A throwaway polypropylene sample tube needs a closure that gloved fingers can fit and remove in one turn, with no more than 500 N mm. It must hold 3 bar at 100 °C and stay tight at -86 °C, with water or ethanol inside.

All heights are measured down from the tube's flat rim, which is 14.67 mm inside and 15.9 mm outside. The neck has a right-hand 17.4 x 1.25 mm thread with three starts, from 0.75 to 4.5 mm. The mouth narrows over the first 3 mm to a smooth bore, 13.99 mm across at 3.6 mm, whose taper would reach 14.07 mm if carried up to the rim. A 19.2 mm collar begins at 5.3 mm. Keep within 22 mm across. We need 2,000,000 a year, so a separate seal would be an unwelcome cost.

The seal is a 4 mm long lip that plugs the bore with 0.2 mm of squeeze on diameter. Pressure pushes it outward and tightens it. Medical polypropylene shrinks with the tube, so the freezer does not loosen it.

The underside of the roof lands on the rim as the stop, and the skirt ends 0.3 mm short of the collar. The roof is 1.5 mm thick; as a plate clamped at the 8.7 mm bore radius it bears 7.6 MPa at 3 bar, against an estimated hot yield of 9, so it needs a test. The lip's outer root radius is only 0.15 mm, because the rim starts 0.2 mm away.

It is injection moulded from the middle of the roof. The core unscrews, since stripping would stretch the crests about 8%, and the thread runs up to the roof to let it out. A 0.5 mm chamfer starts the skirt over the neck. Fifty-two drafted ribs along the pull give grip.

The part in CadQuery (millimetres):

```python
"""Cap, drawn upward from its skirt's edge at z = 0, which sits 5 mm below the tube's rim.

The tube's own heights, RIM_Z, CAP_Z, SEAL_Z and the z of radius() count up from the tube's tip.
"""

from math import cos, radians, tan
import cadquery as cq

HEIGHT = 64
DRAFT = 1
LEAN = tan(radians(DRAFT))
TIP_R = 3
CONE_H, CONE_ANGLE = 23, radians(13.5)  # half of the cone's included angle
BARREL_D = 16.5
COLLAR_Z = 55
WALL = 1.3  # even from the tip to the collar, for the load of spinning
THREAD_D = 17.4
CAP_D, CAP_H, CAP_EDGE_R, BAND_H = 20, 6.5, 1.1, 1
RIBS, RIB_R, RIB_H, RIB_END_R = 52, 0.35, 0.3, 1.8
ROOF = 1.5  # bears the pressure of a heated sample; its underside stops on the tube's rim
SKIRT_CHAMFER = 0.5  # lead-in below the thread
LIP_H, LIP_WALL, LIP_ROOT_R = 4, 0.6, 0.15  # the plug lip that seals in the bore; pressure inside tightens it
LIP_PRESS = 0.2  # its diameter over the bore's, 0.09 at the least; both are PP, so cold and heat take none of it
LIP_NOSE, LIP_LEAD = 0.4, 0.2  # its tapered end, along and across
CONE_R = TIP_R / cos(CONE_ANGLE) + (CONE_H - TIP_R) * tan(CONE_ANGLE)
TAPER = (BARREL_D / 2 - CONE_R) / (COLLAR_Z - CONE_H)
RIM_Z = HEIGHT - ROOF
CAP_Z = HEIGHT - CAP_H
SEAL_Z = RIM_Z - LIP_H + LIP_NOSE


def radius(z, wall=WALL):
    """The bore's radius at height z; with a wall of 0, the outside's."""
    cone = (TIP_R - wall) / cos(CONE_ANGLE) + (z - TIP_R) * tan(CONE_ANGLE)
    return min(cone, CONE_R - wall + (z - CONE_H) * TAPER)


def edges_at(piece, z):
    """The circular edges at height z, from the axis outward."""
    return piece.edges("%CIRCLE").filter(lambda e: abs(e.Center().z - z) < 0.001).sort(lambda e: e.radius())


rim, skirt, bore = CAP_D / 2, CAP_D / 2 - RIB_H, THREAD_D / 2
land, root = (radius(z) + LIP_PRESS / 2 for z in (SEAL_Z, RIM_Z))
ceiling, nose, seal = RIM_Z - CAP_Z, RIM_Z - LIP_H - CAP_Z, SEAL_Z - CAP_Z

# Grip ribs, rounded off toward the roof
rib = cq.Solid.makeCone(RIB_R, RIB_R - CAP_H * LEAN, CAP_H, pnt=cq.Vector(0, 0, BAND_H))
outline = cq.Workplane("XY").circle(rim).extrude(CAP_H).faces(">Z").edges().fillet(RIB_END_R)
ribs = (
    cq.Workplane("XY")
    .polarArray(rim - RIB_R - 2 * BAND_H * LEAN, 0, 360, RIBS)
    .eachpoint(rib)
    .intersect(outline)
)

# Band, skirt and roof
shell = (
    cq.Workplane("XZ")
    .polyline([(0, 0), (rim, 0), (rim - BAND_H * LEAN, BAND_H), (skirt, BAND_H + RIB_H),
               (skirt - (CAP_H - BAND_H - RIB_H) * LEAN, CAP_H), (0, CAP_H)])
    .close()
    .revolve()
    .faces(">Z").edges().fillet(CAP_EDGE_R)
)

# Bore; its thread runs out at the roof, so that the core unscrews
hollow = (
    cq.Workplane("XZ")
    .polyline([(0, 0), (bore + SKIRT_CHAMFER, 0), (bore, SKIRT_CHAMFER), (bore, ceiling), (0, ceiling)])
    .close()
    .revolve()
)

# Plug lip, tapered like the bore and drawn unsqueezed
lip = (
    cq.Workplane("XZ")
    .polyline([(root - LIP_WALL + LIP_H * LEAN, nose), (land - LIP_LEAD, nose), (land, seal),
               (root, ceiling), (root - LIP_WALL, ceiling)])
    .close()
    .revolve()
)

cap = shell.union(ribs).cut(hollow).union(lip)
cap = edges_at(cap, ceiling)[1].fillet(LIP_ROOT_R)
cap = edges_at(cap, ceiling)[::2].fillet(ROOF / 3)

result = cap
```
